- Job: closes the gap between a housing's rear side and the cooler that stands in its open end. It comes off so that the cooler can be lifted out.
- Datum: w = 0 at the outer face of the rear side, measured inward; z = 0 on the deck; x = 0 at the face of the side's post, measured into the housing.
- Post: M5 threads at w = 15, z = 10, 113, 216 and 319.
- Cooler: its side is at w = 79, its top at z = 286. The side carries a foam strip, 20 wide and 4.5 thick, from x = 1.2 to 21.2, that seals when squeezed to 3.
- Rail over the cooler: underside at z = 288. Its back lies at x = -1.2, from w = 77 inward, and its 3.5 mm tapping screw needs a hold at w = 84, z = 311.
- The cover's tape lies at z = 332.8.
- Up to 340 Pa of suction inside; indoor air.
- Needed: 300 a year.

This is an angle: a face that screws to the post, and a flange that gives the cooler's foam strip something to press on. To squeeze the strip to 3 mm the flange has to stand at w = 76, so the face runs from w = 1 to 76. The flange is 28 mm wide and backs the strip's full 20 mm.

I cut it from 1.2 mm DC01 by laser, fold it once and coat it white. The flange stops at z = 288, where the rail takes over. Above it a tab, 17 x 26 mm, reaches behind the rail, with a 2.7 mm pilot hole for the tapping screw. A slit at the end of the fold lets the flange bend without tearing the face above it.

The four holes on the post are 5.5 mm for M5. The lower edge stays 0.3 mm off the deck, so the screws and not the deck set its place.

The model, in CadQuery:

```python
"""Rear filler.

Drawn in the housing's coordinates: the brief's datum lies at x = 184.8, y = 300, z = 165.
The brief's x runs toward -x here, and its w toward -y.
"""

import math
import cadquery as cq

SHEET = 1.2  # housing and decks
TAPE_GAP = 1.0
SMALL_PILOT = 2.7
CLEAR_5 = 5.5
WIDTH = 600
HEIGHT = 500
SIDE = WIDTH / 2
STEP_X, STEP_Z = 186, 165  # the riser, and the deck that the cooler stands on
RIM_Z = HEIGHT - SHEET - TAPE_GAP  # under the cover's tape
FLANGE, EDGE = 28, 15  # width of a flange; its fasteners from the corner
OPENING = 224  # half the gap between the fillers
RAIL_Z = 453
RAIL_SCREW_Y, RAIL_SCREW_Z = OPENING - 8, 476
FILLER_TAB = (17, 26)  # behind the rail
FILLER_ROW = (175, 484, 4)


def pair(offset, middle=0):
    return (middle - offset, middle + offset)


def row(first, last, count):
    return [first + (last - first) * k / (count - 1) for k in range(count)]


def make_front_filler():
    """The filler at the housing's front side; the rear one is its mirror image."""
    r = 2 * SHEET
    slit = 1.25 * SHEET
    foot = STEP_Z + 0.3
    tab_low, tab_high = pair(FILLER_TAB[1] / 2, RAIL_SCREW_Z)

    # the sheet, cut back for the fold and slit at its upper end
    sheet = (
        cq.Workplane("YZ", origin=(STEP_X, 0, 0))
        .polyline([
            (1 - SIDE, foot),
            (-OPENING - r, foot),
            (-OPENING - r, RAIL_Z),
            (-OPENING - r - SHEET, RAIL_Z),
            (-OPENING - r - SHEET, RAIL_Z + slit),
            (-OPENING, RAIL_Z + slit),
            (-OPENING, tab_low),
            (FILLER_TAB[0] - OPENING, tab_low),
            (FILLER_TAB[0] - OPENING, tab_high),
            (-OPENING, tab_high),
            (-OPENING, RIM_Z),
            (1 - SIDE, RIM_Z),
        ])
        .close()
        .pushPoints([(EDGE - SIDE, z) for z in row(*FILLER_ROW)])
        .circle(CLEAR_5 / 2)
        .pushPoints([(-RAIL_SCREW_Y, RAIL_SCREW_Z)])
        .circle(SMALL_PILOT / 2)
        .extrude(-SHEET)
    )

    # the fold and its flange
    x, y = STEP_X - r, -OPENING - r
    outer, inner = r * math.sqrt(0.5), (r - SHEET) * math.sqrt(0.5)
    flange = (
        cq.Workplane("XY", origin=(0, 0, foot))
        .moveTo(STEP_X, y)
        .threePointArc((x + outer, y + outer), (x, -OPENING))
        .lineTo(STEP_X - FLANGE, -OPENING)
        .lineTo(STEP_X - FLANGE, -OPENING - SHEET)
        .lineTo(x, -OPENING - SHEET)
        .threePointArc((x + inner, y + inner), (STEP_X - SHEET, y))
        .close()
        .extrude(RAIL_Z - foot)
    )
    return sheet.union(flange)


result = make_front_filler().mirror("XZ")
```
